Base and front of an 8.8 kg bench chiller, carried in one hand; 2,000 a year. Measure x back from the front face, y left from the middle, z up from the underside.

- Covers: inner faces at y ±93.5, x 252.5, z 338.5. A 350 N jerk on the handle reaches this part through them. Their M3 screws sit at x 13, z 121 and x 46, z 301 on both sides; x 200, z 10 on the left; y ±60, z 10 at the rear; x 74, y 0 in the roof; and x 14 and 200, y −84 from below, where the right cover turns in under the floor.
- User's panel: slopes at 41° from z 272 back to x 65.5. A 92 × 30 mm display sits 61 mm up it. The keypad's lead passes through at y 59, 45 mm up.
- Control board: behind the slope on M3 standoffs, at y −57, 2 and 57, 18 mm up it, and at y ±57, 72 mm up.
- Mains supply: 81 × 232 mm, centred on y −15, z 140. It must come out forwards. Its plate is screwed to M3 standoffs in the front wall at y −64 and 34, z 55 and 225.
- Bezel: hangs on 4 mm shanks with 7 mm heads at y ±79, z 24, 139 and 249, and lifts 7 mm to come off. The point at y 79, z 24 is a locking screw instead.
- Core's shelf: M3 at x 28.5 and 171.5, y −58 and 20.
- Pump: M3 on a 50 mm square round x 217, y 20.

Leaks must drain, and the earth leads meet here.

This part carries core, pump and supply, yet it has to stay light and let the supply out at the front. I fold floor, front wall, slope and a lip under the roof from one piece of 1.5 mm 5052 aluminium. At about 0.11 m² it weighs 0.11 × 0.0015 × 2,700 = 0.45 kg; 1 mm steel would weigh 0.86 kg.

Flanges 16 to 20 mm deep meet the covers. They carry clinch nuts, since M3 tapped into 1.5 mm sheet would have only three threads.

The front opening is 86 × 242 mm, which leaves the supply 2.5 mm at each side and 5 mm above and below. Around it are five keyholes, each a 4.5 mm slot with an 8 mm hole 7 mm higher, and one plain 3.4 mm hole for the locking screw. A 96 × 36 mm opening clears the display.

Two 5 mm holes drain the floor. The sheet is powder coated, with threads and the four earth points masked, because powder insulates.

The model, in build123d:

```python
"""Chassis. Floor, front wall and slope, with flanges for the covers. z = 0 is the bench, 6 mm below the underside"""

import math
from build123d import *

T, BEND_R = 1.5, 1.5
BEND = T + BEND_R
LENGTH, HALF, BOTTOM, TOP = 254, 95, 6, 346
ROOF = TOP - T
INNER = HALF - T
REAR = LENGTH - T
FLAT = INNER - BEND
SLOPE_DEG, KNEE_Z, BROW_X = 41, 278, 65.5
SIN, COS = math.sin(math.radians(SLOPE_DEG)), math.cos(math.radians(SLOPE_DEG))
BROW_Z = KNEE_Z + BROW_X * SIN / COS
SLOPE = Plane((0, 0, KNEE_Z), x_dir=(0, -1, 0), z_dir=(-SIN, 0, COS))
SIDE = Plane.XZ.offset(HALF)
FLANGE = 16
RETURN_Y = -77
COAT = 0.15  # room for the powder between nested sheets
DRAINS, DRAIN_D = [(125, -10), (213, -25)], 5
M3_CLEAR = 3.4
M3_CLINCH = 4.2
M4_CLINCH = 5.4
CORE_X = 100
CORE_Z = 158.5
OPENING_W = 130
GRILLE_W = 127
THUMB_Z = 295.5
WINDOW_V = 61
KEY_PLUG = (-59, 45)
BEZEL_BOSSES = [(y, z) for y in (79, -79) for z in (30, 145, 255)]  # the first is screwed fast, the others hang in keyholes
HANGER_D = 4
HANGER_HEAD = 7
BEZEL_LIFT = 7
CONTROL_V = 47
STANDOFF = 8
CONTROL_HOLES = [(-57, -29), (2, -29), (57, -29), (-57, 25), (57, 25)]
INLET_AT = (227.5, 95)
INLET_SCREWS = 40
BASE_H = 253
DECK_Z = CORE_Z + BASE_H / 2
DUCT_FRONT, DUCT_REAR = CORE_X - GRILLE_W / 2, CORE_X + GRILLE_W / 2
FAN_HOLES = 105
FAN_Y = 51.5
FAN_Z = (CORE_Z - 60.5, CORE_Z + 60.5)
PUMP_X = 217
PUMP_Y = 20
PUMP_HOLES = 50
CLIP_X, CLIP_Y, CLIP_REACH, CLIP_T = 143, 66, 16.5, 1.5
SUPPLY_W = 81
SUPPLY_H = 232
SUPPLY_Z = 146
SUPPLY_X, SUPPLY_Y, SUPPLY_POST, SUPPLY_HOLES = T - STANDOFF, -15, 49, (30, 85)
POWER_AT = (143, -20)
POWER_HOLES = [(x, y) for x in (-20, 15) for y in (-57, 12, 57)]
FLOOR_STUD, FLANGE_STUDS = (12, 50), (-42, -78, 78)
COVER_STUD, REAR_STUD = (CORE_X + OPENING_W / 2, -74, 68), (LENGTH, 70, 75)
X, Y, Z = Vector(1, 0, 0), Vector(0, 1, 0), Vector(0, 0, 1)
CUT = Mode.SUBTRACT


def seat(point, way):
    """A place whose z axis points along way."""
    return Plane(point, z_dir=way).location


def on_side(x, z):
    return SIDE.location * Pos(x, z)


def behind(seats, depth):
    """The places of the nuts for screws at these seats."""
    return [s * Pos(0, 0, -depth) * Rot(180, 0, 0) for s in seats]


FANS = [Pos(CORE_X, FAN_Y, z) * Rot(-90, 0, 0) for z in FAN_Z]
CONTROL = SLOPE.location * Pos(0, CONTROL_V, -STANDOFF) * Rot(0, 180, 0)
POWER = Pos(*POWER_AT, DECK_Z + STANDOFF)
SUPPLY = Pos(SUPPLY_X, SUPPLY_Y, SUPPLY_Z)
FRONT_SCREWS, SCREW_ROW, REAR_SCREW_X = [(13, 127), (46, 307)], 307, 244.5
COVER_TO_CHASSIS = [*(on_side(*p) for p in FRONT_SCREWS), *(seat((x, RETURN_Y - 7, BOTTOM - T), -Z) for x in (14, 200))]
COVER_TO_BROW = [Pos(BROW_X + 8.5, 0, TOP)]
COVER_TO_DECK = [on_side(137, SCREW_ROW)]
COVER_TO_REAR = [on_side(REAR_SCREW_X, z) for z in (66, SCREW_ROW)]
REAR_TO_CHASSIS = [*(seat((x, HALF, z), Y) for x, z in [*FRONT_SCREWS, (200, 16)]), *(seat((LENGTH, y, 16), X) for y in (-60, 60))]
REAR_TO_COVER = [seat((x, HALF, TOP - 10.5), Y) for x in (110, 220)]
INLET_SEATS = [on_side(*INLET_AT) * Pos(0, s * INLET_SCREWS / 2) for s in (-1, 1)]
THUMB_SEAT = on_side(CORE_X, THUMB_Z)
BEZEL_SEATS = [seat((T, y, z), X) for y, z in BEZEL_BOSSES]
SUPPLY_POSTS = [seat((STANDOFF, y * SUPPLY_POST, z * SUPPLY_HOLES[1]), -X) for y in (-1, 1) for z in (-1, 1)]
CLIP_SEAT = Pos(CLIP_X, CLIP_Y + CLIP_REACH, DECK_Z + T + CLIP_T)
FLOOR_TO_SHELF = [seat((x, y, BOTTOM), -Z) for x in (DUCT_FRONT - 8, DUCT_REAR + 8) for y in (-58, 20)]
BAFFLE_TO_SHELF = [seat((CORE_X + s * OPENING_W / 2, y, 20), X * s) for s in (-1, 1) for y in (-45, 8)]
DECK_TO_BAFFLE = [seat((DUCT_REAR + 2 * T, 36, DECK_Z - 9), X)]
FAN_SEATS = [fan * p for fan in FANS for p in GridLocations(FAN_HOLES, FAN_HOLES, 2, 2)]
PUMP_SEATS = [Pos(PUMP_X, PUMP_Y, BOTTOM) * p for p in GridLocations(PUMP_HOLES, PUMP_HOLES, 2, 2)]
CONTROL_POSTS = [CONTROL * Pos(*p, -STANDOFF) for p in CONTROL_HOLES]
POWER_POSTS = [POWER * Pos(*p, -STANDOFF) for p in POWER_HOLES]
EARTH_STUDS = {"Chassis-1": [Pos(*FLOOR_STUD, BOTTOM), *(seat((REAR, y, FLANGE), -X) for y in FLANGE_STUDS)],  # off the floor in the wet bay
               "Cover-1": [seat(COVER_STUD, X)], "Rear cover-1": [Plane(REAR_STUD, -Z, -X).location]}
M3_NUTS = {"Chassis-1": behind(COVER_TO_CHASSIS + REAR_TO_CHASSIS, 2 * T) + behind(COVER_TO_BROW, 2 * (T + COAT)),
           "Cover-1": behind(REAR_TO_COVER, 2 * T) + behind(INLET_SEATS, T),
           "Rear cover-1": behind(COVER_TO_REAR, 2 * T),
           "Shelf-1": behind(FLOOR_TO_SHELF, 2 * T) + behind(BAFFLE_TO_SHELF, 2 * T + COAT),
           "Baffle-1": behind(DECK_TO_BAFFLE, 2 * T),
           "Deck-1": behind(COVER_TO_DECK, 2 * T) + behind([CLIP_SEAT], T + CLIP_T)}
M4_NUTS = {"Baffle-1": behind(FAN_SEATS, T), "Deck-1": behind([THUMB_SEAT], 2 * T)}
STANDOFFS = {"Chassis-1": CONTROL_POSTS + [SUPPLY * s for s in SUPPLY_POSTS], "Deck-1": POWER_POSTS}


def folded(plane, corners, start, end):
    """A folded strip from start to end along the plane's normal; the metal lies left of the line through corners."""
    line = [Vector(p) for p in corners]
    lefts = [Z.cross(b - a).normalized() for a, b in zip(line, line[1:])]
    turns = list(zip(lefts[:1] + lefts, lefts + lefts[-1:]))
    back = [p + (a + b) * (T / (1 + a.dot(b))) for p, (a, b) in zip(line, turns)]
    with BuildPart() as strip:
        with BuildSketch(plane.offset(start)) as section:
            Polygon(*line, *back[::-1], align=None)
            for p, q, (a, b) in list(zip(line, back, turns))[1:-1]:
                for corner, radius in zip((p, q) if a.cross(b).Z > 0 else (q, p), (BEND, BEND_R)):
                    fillet(section.vertices().sort_by_distance(corner)[0], radius)
        extrude(amount=end - start)
    return strip.part


def holes(seats, d, depth=2 * T):
    with Locations(*seats):
        Hole(d / 2, depth)


def nut_holes(copy):
    holes(M3_NUTS[copy], M3_CLINCH)
    if copy in M4_NUTS:
        holes(M4_NUTS[copy], M4_CLINCH)


with BuildPart() as part:
    add(folded(Plane.XZ, [(BROW_X + FLANGE, ROOF - 2 * COAT), (BROW_X, ROOF - 2 * COAT), (BROW_X, BROW_Z), (0, KNEE_Z), (0, BOTTOM),
                          (REAR, BOTTOM), (REAR, BOTTOM + FLANGE)], -FLAT, FLAT))
    for plane, depth, start, end in ((Plane((0, 0, BOTTOM), Y, X), FLANGE, 8, REAR - 8), (Plane((0, 0, 0), -Y, Z), 20, 40, 190),
                                     (Plane(SLOPE.origin, -Y, SLOPE.y_dir), FLANGE, 35, 70)):
        add(folded(plane, [(-INNER, depth), (-INNER, 0), (INNER, 0), (INNER, depth)], start, end))
    with BuildSketch(SLOPE):
        with Locations((0, WINDOW_V)):
            Rectangle(96, 36)
        with Locations(Vector(KEY_PLUG) - X * 5):
            Rectangle(24, 18)
    extrude(amount=-T, mode=CUT)
    with BuildSketch(Plane.YZ):  # the supply comes out through the front wall, and the bezel lifts out of its keyholes
        with Locations((SUPPLY_Y, SUPPLY_Z)):
            Rectangle(SUPPLY_W + 5, SUPPLY_H + 10)
        with Locations(*BEZEL_BOSSES[1:]), Locations((0, BEZEL_LIFT / 2)):
            SlotCenterToCenter(BEZEL_LIFT, HANGER_D + 0.5, rotation=90)
            with Locations((0, BEZEL_LIFT / 2)):
                Circle(HANGER_HEAD / 2 + 0.5)
    extrude(amount=T, mode=CUT)
    nut_holes("Chassis-1")
    holes(STANDOFFS["Chassis-1"], M3_CLINCH)
    holes(BEZEL_SEATS[:1] + FLOOR_TO_SHELF, M3_CLEAR)
    holes([Pos(*p, BOTTOM) for p in DRAINS], DRAIN_D)
    holes(PUMP_SEATS, 3)
    holes(EARTH_STUDS["Chassis-1"], 4)

result = part.part
```
